Operators in gloves open the glass doors and tub drawers of an aseptic machine by this handle.

Datum: the mounting face, midway between the fixing holes.
- Two M5 screws come through the face from behind, at ±50 mm, and stand 6 to 7 mm proud of it.
- A magnet holds each door shut, so the pull can reach 250 N.
- Gloved fingers need at least 20 mm behind the grip. The handle may stand out 50 mm at most.
- It is wiped with disinfectant many times a day: no crevices, no open ends.

Seventy are needed a year.

One piece of round bar leaves nothing to trap dirt, so I bend the handle from 12 mm stainless 304. A bending machine makes it from straight bar with no special tool.

The legs stand 100 mm apart to meet the screws, and the bar's centre runs 32 mm off the face. That leaves 26 mm for fingers, and the handle ends at 38 mm. The bends have an 18 mm centre radius, which leaves 14 mm of straight leg. The M5 threads are 9 mm deep, and their drilled holes end at 11.4 mm, so they stay in the straight part and still take all of the screw.

Even as a simply supported beam the grip sees only 250 × 100 / 4 = 6,250 N mm. A 12 mm bar has a section modulus of 170 mm³, so the stress is 37 MPa.

CAD program (CadQuery, mm):

```python
"""Bow handle."""

import cadquery as cq

PITCH = {2.5: 0.45, 3: 0.5, 4: 0.7, 5: 0.8, 6: 1, 8: 1.25, 10: 1.5, 16: 2}  # metric coarse threads

BOW_D = 12
BOW_SPAN = 100
BOW_OUT = 32
BOW_R = 18


def holes(body, places, d, depth):
    """Holes that go up into the feet at each place."""
    return body.faces("<Z").workplane(origin=(0, 0, 0)).pushPoints(places).hole(d, depth)


def taps(body, places, m, depth, through=False):
    """Tapped holes; a blind one is drilled three pitches deeper than its thread."""
    body = holes(body, places, m, depth)
    if not through:
        body = holes(body, places, round((m - PITCH[m]) * 20) / 20, depth + 3 * PITCH[m])
    return body


d = BOW_D
span = BOW_SPAN
out = BOW_OUT
r = BOW_R
m = 5

path = (
    cq.Workplane("YZ")
    .moveTo(-span / 2, 0)
    .lineTo(-span / 2, out - r)
    .tangentArcPoint((r, r))
    .lineTo(span / 2 - r, out)
    .tangentArcPoint((r, -r))
    .lineTo(span / 2, 0)
)

bow = cq.Workplane("XY", origin=(0, -span / 2, 0)).circle(d / 2).sweep(path)
if m:
    bow = taps(bow, [(0, y * span / 2) for y in (-1, 1)], m, 9)

result = bow
```
